Design the piece that closes the rear of a clear acrylic oil tank, which is also a tool's hand grip, and that takes the filler cap. Measure from the point where the cap's axis crosses the flat joint with the grip. There the grip's outline is an oval reaching 20.3 mm towards the heel, 24 mm towards the back and 10 mm to each side; the opening inside it reaches about 17.9, 21.1 and 7.6 mm.

The brass cap has an M6 stem reaching 8.5 mm below the cover's outer face, threaded over its last 6.2 mm. Its flange, 8.7 mm across and 0.8 mm thick, has to stop in the cover, just as an O-ring of 8 x 1.5 mm is squeezed on the outer face. Oil comes from a 4 mm spout, the cap is turned by hand at every use, and the joint must hold light mineral oil. 200,000 a year are needed.

I use the grip's own acrylic, so that solvent cement fuses the joint. The cover is moulded along the cap's axis, which keeps the parting line off the sealing face; the cored hole is then drilled and tapped.

The outside starts as the grip's oval and domes in over 8.5 mm to a flat that is still at least 11 mm wide, enough for the O-ring to bear on. A 2 mm lip enters the opening with about 0.2 mm of play and locates the cover while the cement sets.

Under the 3 mm top hangs a 9.6 mm boss, which leaves about 1.8 mm round the M6 thread and gives it 11.2 mm of length, more than the stem needs. A mouth 9.1 mm across and 0.8 mm deep takes the cap's flange, and its floor is the stop that limits the ring's squeeze. A 6.6 mm countersink leads the brass thread into the softer plastic.

The part in CadQuery (millimetres):

```python
"""Butt cover."""

import cadquery as cq

HALF = 10  # half the thickness
COVER_H, COVER_R, COVER_WALL, LIP_H = 8.5, 2, 3, 2
DOME = [(0, -20.3, 24, HALF, 5.3, 13.5), (4, -17, 18.3, 9.2, 6, 10.5), (COVER_H, -11.5, 11.5, 7.6, 7, 7)]
LIP = [(-LIP_H, -17.5, 20.8, 7.3, 6.5, 10.5), (0, -17.6, 20.9, 7.4, 6.5, 10.5)]  # locates it, with 0.2 of play
HOLLOW = [(-LIP_H, -16.2, 19.4, 6.25, 5.5, 9.5), (COVER_H - COVER_WALL, -11.5, 12.5, 6.1, 4, 6)]
BOSS_D, BOSS_L, BOSS_DRAFT, ROOT_R = 9.6, 12, 0.5, 0.6
MOUTH_D, MOUTH_L, LEAD_D = 9.1, 0.8, 6.6  # filling mouth: the cap's flange stops on its floor, round the thread's lead-in
THREAD_D = 6


def oval(z, heel, back, half, heel_crown, back_crown):
    return (
        cq.Workplane("XY", origin=(0, 0, z))
        .moveTo(heel + heel_crown, half)
        .ellipseArc(heel_crown, half, 90, 270)
        .lineTo(back - back_crown, -half)
        .ellipseArc(back_crown, half, -90, 90)
        .close()
        .val()
    )


def oval_loft(rows):
    return cq.Workplane(obj=cq.Solid.makeLoft([oval(*row) for row in rows]))


def cover_dome():
    return oval_loft(DOME).faces(">Z").edges().fillet(COVER_R)


def cover_body():
    """The butt cover without its filling hole."""
    boss = (
        cq.Workplane("XY", origin=(0, 0, COVER_H - COVER_WALL))
        .circle(BOSS_D / 2)
        .extrude(COVER_WALL - BOSS_L, taper=BOSS_DRAFT)
    )
    return (
        cover_dome()
        .union(oval_loft(LIP))
        .cut(oval_loft(HOLLOW))
        .union(boss)
        .faces("|Z")
        .faces(">Z[-2]")
        .edges()
        .fillet(ROOT_R)
        .faces(">Z")
        .workplane(origin=(0, 0, COVER_H))
        .hole(MOUTH_D, MOUTH_L)
    )


result = (
    cover_body()
    .faces(">Z")
    .workplane(offset=-MOUTH_L, origin=(0, 0, COVER_H))
    .cskHole(THREAD_D, LEAD_D, 90)
)
```
